Benchtop ovens of 41 kg, with up to 10 kg inside, stand on four feet beside a vacuum pump.
- Hold the flat underside of the cabinet 32 mm above the bench.
- Each foot sits under an M6 nut that is fixed inside the cabinet, 5 to 9 mm above that underside. The nut's axis is 30 mm from both edges of the cabinet, and the foot must not show beyond them.
- Load about 125 N each.
- The oven must not slide when its door latch is worked with up to 50 N.
- No metal may touch the bench, which may carry traces of pump oil.
- 8,000 feet a year.

Grip, a soft sole and resistance to pump oil lead to moulded nitrile rubber. To stay put under 50 N the oven needs a friction coefficient of only 50 / (41 × 9.81) = 0.12, which rubber exceeds easily.

The foot is a round block 32 high. Its sole is 25 across with a 1.5 mm rounded edge, and a collar of 31 spreads the load under the cabinet. The sole rests on a ring between 15 and 22 mm in diameter, so the pressure is 125 / 203 = 0.6 MPa.

An M6 × 20 screw goes in from below, through a well of 14 mm that takes its 12 mm washer. The washer bears 24 mm above the bench, so the screw's head stays almost 18 mm clear of it. Over the washer 8 mm of rubber is clamped, and the screw still reaches 10.4 mm above the underside, right through the nut.

Toward the sole the outside narrows and the well widens, so the foot strips without slides.

The model, in OpenSCAD:

```openscad
// Foot.

$fn = 96;

FOOT_H = 32;
FOOT_COLLAR_D = 31;
FOOT_COLLAR_H = 6;
FOOT_D = 27;
FOOT_SOLE_D = 25;
FOOT_SEAT = 24;  // the washer bears at the seat
FOOT_WELL = 14;
FOOT_HOLE = 6.5;
SOLE_R = 1.5;

// Points (radius, z) of the rounded edge between the sole and the tapered side.
function sole_edge(steps = 16) =
    let (
        taper = atan((FOOT_D - FOOT_SOLE_D) / 2 / FOOT_SEAT),
        x = FOOT_SOLE_D / 2 - SOLE_R * tan((90 - taper) / 2)
    )
    [for (i = [0 : steps])
        let (a = -90 + (90 - taper) * i / steps)
        [x + SOLE_R * cos(a), SOLE_R + SOLE_R * sin(a)]];

module foot() {
    rotate_extrude()
        polygon(concat(
            [[FOOT_WELL / 2 + 0.5, 0]],
            sole_edge(),
            [
                [FOOT_D / 2, FOOT_SEAT],
                [FOOT_COLLAR_D / 2, FOOT_H - FOOT_COLLAR_H],
                [FOOT_COLLAR_D / 2, FOOT_H],
                [FOOT_HOLE / 2, FOOT_H],
                [FOOT_HOLE / 2, FOOT_SEAT],
                [FOOT_WELL / 2, FOOT_SEAT]
            ]
        ));
}

foot();
```
